Design the rear lid of a pool robot, over its filter basket. Coordinates: x from the middle, y rearward, z above the floor.

- Hinge axis: y −36, z 215, opening 100°. Two arms take 2.9 mm screws upward at x ±49.5 and ±66.5, y 13, against faces at z 216.
- The front cover ends at y 1, plus a disc of radius 35 round (0, −17.5). Match its section: x 148 at z 176, x 114 at z 220, about z 231 near the middle.
- The rear cover has a flat at z 176, back to y 159.
- Its barb is 14 wide and 1.8 proud, with a flat underside at z 163, y 163.
- An accent strip takes 2.9 mm screws from below: (±78.8, 13) at z 217.5 and (±36, 90.5) at z 204.
- With its mesh blocked, the basket lifts with 16 N. Its grip tops out at z 203, y 78.

One wet finger must open it. Sun, chlorine; 60,000 a year.

The catch has to bend at every opening, so I mould the lid in PC and make the catch part of it. The shell is 2.6 mm thick and draws upward. Not even the window in the catch needs a slide: the catch leans outward, so that seen from above the window's two edges lie 0.4 mm clear of each other, and the halves of the mould shut against each other through it at 3.4°.

The catch is a tongue, 1.6 mm thick, that hangs 0.9 mm off the rear cover. Its 16 mm window drops over the barb and holds by the other 0.9 mm. Its end flares to 9 mm off the cover, so a fingertip fits under it, frees the barb and lifts the lid in one move.

Two ribs meet the basket's grip at z 203 and take the 16 N between them. Bosses inside receive the hinge screws. Sunk seats take the strip's screws from below, so none shows. The seam is 0.5 mm low down and opens to 2 mm above the hinge, where the lid's edge needs it to swing.

The model, in CadQuery:

```python
"""Lid."""

import math
import cadquery as cq

DRAFT = 0.7
WALL = 2.6
SIDES = (1, -1)
SEAM = 1
SEAM_GAP = 2
LID_Z = 176
PLATEAU_Z = 229
LID = [
    [(148, -10, LID_Z), (148, 40, LID_Z), (145, 74, LID_Z), (136, 102, LID_Z), (122, 125, LID_Z), (104, 143, LID_Z), (80, 154, LID_Z), (40, 159, LID_Z)],
    [(147.7, -10, 185), (147.5, 38, 184), (144, 73, 181), (135, 101, 179.8), (120.8, 123.8, 179.5), (103, 141.7, 179.5), (79, 152.5, 179.5), (40, 157.5, 179.5)],
    [(136.5, -10, 191.8), (136, 36, 190.5), (134, 69, 186), (127, 96, 183), (114.5, 118, 182), (98, 135, 182), (75, 145, 182), (38, 150, 182)],
    [(135.3, -10, 197.3), (134.5, 33, 196.3), (131.5, 65, 191), (123.5, 92, 187), (111, 114, 186), (95, 130.5, 186), (73, 140.5, 186), (37, 145, 186)],
    [(114.3, -10, 220.2), (112.5, 24, 217.5), (106.5, 55, 210.5), (100, 84, 202.5), (94, 104, 197), (84, 113, 196), (62, 118, 196.5), (30, 120, 197)],
    [(97.3, -10, 221.7), (95.8, 22, 219.8), (91, 52, 214), (85, 80, 207), (80, 98, 202.5), (72, 103, 202.5), (55, 105, 203.5), (26, 106, 204)],
    [(86, -10, 227.6), (85, 18, 225.8), (79.5, 48, 220.5), (73.5, 76, 214), (69.5, 93, 209.7), (63, 95, 210), (47, 96, 211), (22, 96.5, 211.5)],
    [(74.2, -10, 230.3), (73.3, 16, 229), (67.5, 44, 224.3), (61, 68, 219), (56.5, 82, 215.7), (52, 83.5, 215.8), (41, 84.5, 216.4), (20, 85, 216.8)],
    [(63, -10, 231.3), (62, 10, 231.3), (60, 18, 231.3), (56, 24, 231.3), (51, 28, 231.3), (45, 30, 231.3), (35, 31, 231.3), (17, 31, 231.3)],
]
LID_TRIM_SCREWS = [((s * x, y), seat) for s in SIDES for x, y, seat in ((78.8, 13, 217.5), (36, 90.5, 204))]
TAIL = [(177, 112), (159, LID_Z - 0.1)]  # the middle of the rear cover, behind the wheels, as (y, z)
EDGE_DRAFT = 3
CATCH_Z = 163
CATCH_T = 1.6
CATCH_GAP = 0.9
LIP_KNEE, LIP_Z, LIP_GAP, LIP_END = 159, 150, 9, 1.2  # the catch flares off the rear cover to take a fingertip
PUMP_Y = -17.5
GRILLE_R = 31.5
HINGE_X = 58
HINGE_Y = -36
HINGE_Z = 215
NECK_OUT = 50.5
ARM_SCREW = 8.5
GRIP_Y = 78
GRIP_TOP = 203
PILOT = {2.9: 2.3, 3.5: 2.75, 4.2: 3.3}  # for thread-forming screws
CLEAR = {2.9: 3.3, 3.5: 4.0, 4.2: 4.7}


def tan(degrees):
    return math.tan(math.radians(degrees))


def cone(d, z0, z1, at=(0, 0), draft=DRAFT):
    """A boss or hole, d across at z0 and narrowing toward z1 by the draft."""
    h = z1 - z0
    return cq.Workplane(obj=cq.Solid.makeCone(d / 2, d / 2 - h * tan(draft), h, cq.Vector(*at, z0)))


def rod(d, z0, z1, at=(0, 0)):
    return cq.Workplane("XY", origin=(*at, z0)).circle(d / 2).extrude(z1 - z0)


def curve(points):
    """The smooth line that a control polygon guides."""
    p = [cq.Vector(*point) for point in points]
    legs = list(zip(p[1:-2], p[2:-1]))  # the line touches each inner leg at its middle
    through = [p[0], *((a + b) * 0.5 for a, b in legs), p[-1]]
    tangents = [(p[1] - p[0]) * 2, *(b - a for a, b in legs), (p[-1] - p[-2]) * 2]
    return cq.Edge.makeSpline(through, tangents=tangents, parameters=[float(k) for k in range(len(through))], scale=False)


def crease(half):
    return curve([*half, *((-x, y, z) for x, y, z in reversed(half))])


def skin(creases):
    """A solid ruled from crease to crease, shut across its open end."""
    lines = [crease(half) for half in creases]
    wires = [cq.Wire.assembleEdges([line, cq.Edge.makeLine(line.endPoint(), line.startPoint())]) for line in lines]
    return cq.Workplane(obj=cq.Solid.makeLoft(wires, True))


def inward(creases, wall):
    """The creases of the face that lies one wall inside. The first keeps its height; a flat top caps the last."""
    if not wall:
        return creases
    grid = [[cq.Vector(*p) for p in half] for half in creases]
    result = []
    for i, row in enumerate(grid):
        path = [row[0] * 2 - row[1], *row, cq.Vector(-row[-1].x, row[-1].y, row[-1].z)]
        moved = []
        for j, p in enumerate(row):
            along = (path[j + 1] - path[j]).normalized() + (path[j + 2] - path[j + 1]).normalized()
            normals = [along.cross(grid[k + 1][j] - grid[k][j]).normalized() for k in (i - 1, i) if 0 <= k < len(grid) - 1]
            if i == 0:
                n = normals[0]
                step = cq.Vector(n.x, n.y, 0) * (1 / (1 - n.z ** 2))
            else:
                n, m = (*normals, cq.Vector(0, 0, 1))[:2]
                step = (n + m) * (1 / (1 + n.dot(m)))
            moved.append((p.x - wall * step.x, p.y - wall * step.y * bool(j), p.z - wall * step.z))
        result.append(moved)
    return result


def raised(half, dz):
    return [(x, y, z + dz) for x, y, z in half]


def front_of_seam(gap):
    """The front cover's share of the top: up to the seam, and a tongue round the grille. The lid needs the whole gap only above its hinge."""
    edge = [(SEAM + gap / 4, 90), (SEAM + gap / 4, HINGE_Z - 3), (SEAM + gap, HINGE_Z + 10), (SEAM + gap, 233)]
    return (
        cq.Workplane("YZ", origin=(-170, 0, 0))
        .polyline([(-200, 233), (-200, 90), *edge])
        .close()
        .extrude(340)
        .union(rod(2 * (GRILLE_R + 3.5 + gap * 0.6), 215, 250, (0, PUMP_Y)))
    )


def tail_y(z):
    """Where the middle of the rear cover lies at a height."""
    (y0, z0), (y1, z1) = TAIL
    return y0 + (y1 - y0) * (z - z0) / (z1 - z0)


def plateau(wall):
    """What the flat top takes off the lid."""
    h = 240 - PLATEAU_Z
    if wall:
        return cq.Workplane("XY").box(200, 90, h + wall, centered=False).translate((-100, -20, PLATEAU_Z - wall))
    grow = h * tan(35)
    low = cq.Sketch().rect(128, 60).vertices().fillet(8)
    high = cq.Sketch().rect(128 + 2 * grow, 60 + 2 * grow).vertices().fillet(8 + grow)
    return (
        cq.Workplane("XY", origin=(0, -4, PLATEAU_Z))
        .placeSketch(low, high.moved(cq.Location(cq.Vector(0, 0, h))))
        .loft(ruled=True)
    )


def lid_body(wall):
    creases = inward(LID, wall)
    body = skin([raised(creases[0], -1 if wall else 0), *creases[1:]]).cut(plateau(wall))
    for at, seat in LID_TRIM_SCREWS:
        body = body.cut(cone(6.6 + 2 * min(wall, 1.8), seat - wall * 0.8, 240, at, -DRAFT))
    return body


def arm_screws():
    return [(s * HINGE_X + k * ARM_SCREW, HINGE_Y + NECK_OUT - 1.5) for s in SIDES for k in SIDES]


def catch_back():
    """The outer face of the catch as (y, z), from the end of its lip up to the lid."""
    end = tail_y(LIP_Z) + LIP_GAP + LIP_END
    return [(end, LIP_Z), (end - LIP_END * tan(EDGE_DRAFT), LIP_Z + LIP_END), *((tail_y(z) + CATCH_GAP + CATCH_T, z) for z in (LIP_KNEE + 1, LID_Z))]


def make_catch():
    tongue = [*catch_back(), (157, LID_Z + 3.5), (157, LID_Z), *((tail_y(z) + CATCH_GAP, z) for z in (LID_Z, LIP_KNEE)), (tail_y(LIP_Z) + LIP_GAP, LIP_Z)]
    front = (
        cq.Workplane("XZ", origin=(0, 180, 0))
        .polyline([(-12, LIP_Z - 1), (12, LIP_Z - 1), (16, LID_Z + 5), (-16, LID_Z + 5)])
        .close()
        .extrude(30)
    )
    return cq.Workplane("YZ", origin=(-30, 0, 0)).polyline(tongue).close().extrude(60).intersect(front)


def make_grip(x):
    h = 225 - GRIP_TOP
    grow = 2 * h * tan(DRAFT)
    return (
        cq.Workplane("XY", origin=(x, GRIP_Y, GRIP_TOP))
        .rect(1.3, 14)
        .workplane(offset=h)
        .rect(1.3 + grow, 14 + grow)
        .loft(ruled=True)
    )


def make_lid():
    catch_window = cq.Workplane("XY").box(16, 70, 7.2, centered=False).translate((-8, 150, CATCH_Z - 0.2))
    lid = (
        lid_body(0)
        .cut(lid_body(WALL))
        .cut(front_of_seam(SEAM_GAP))
        .union(make_catch())
        .cut(catch_window)
    )
    for at in arm_screws():
        lid = lid.union(cone(6, HINGE_Z + 1, 227.5, at, -DRAFT))
    middle = lid_body(WALL / 2)
    for s in SIDES:
        lid = lid.union(make_grip(s * 20).intersect(middle))  # hold the basket down against the flow
    for at in arm_screws():
        lid = lid.cut(cone(PILOT[2.9] + 0.1, HINGE_Z + 1, 226, at, 0.55))
    for at, seat in LID_TRIM_SCREWS:
        lid = lid.cut(rod(CLEAR[2.9], seat - 4, seat + 1, at))
    return lid


result = make_lid()
```
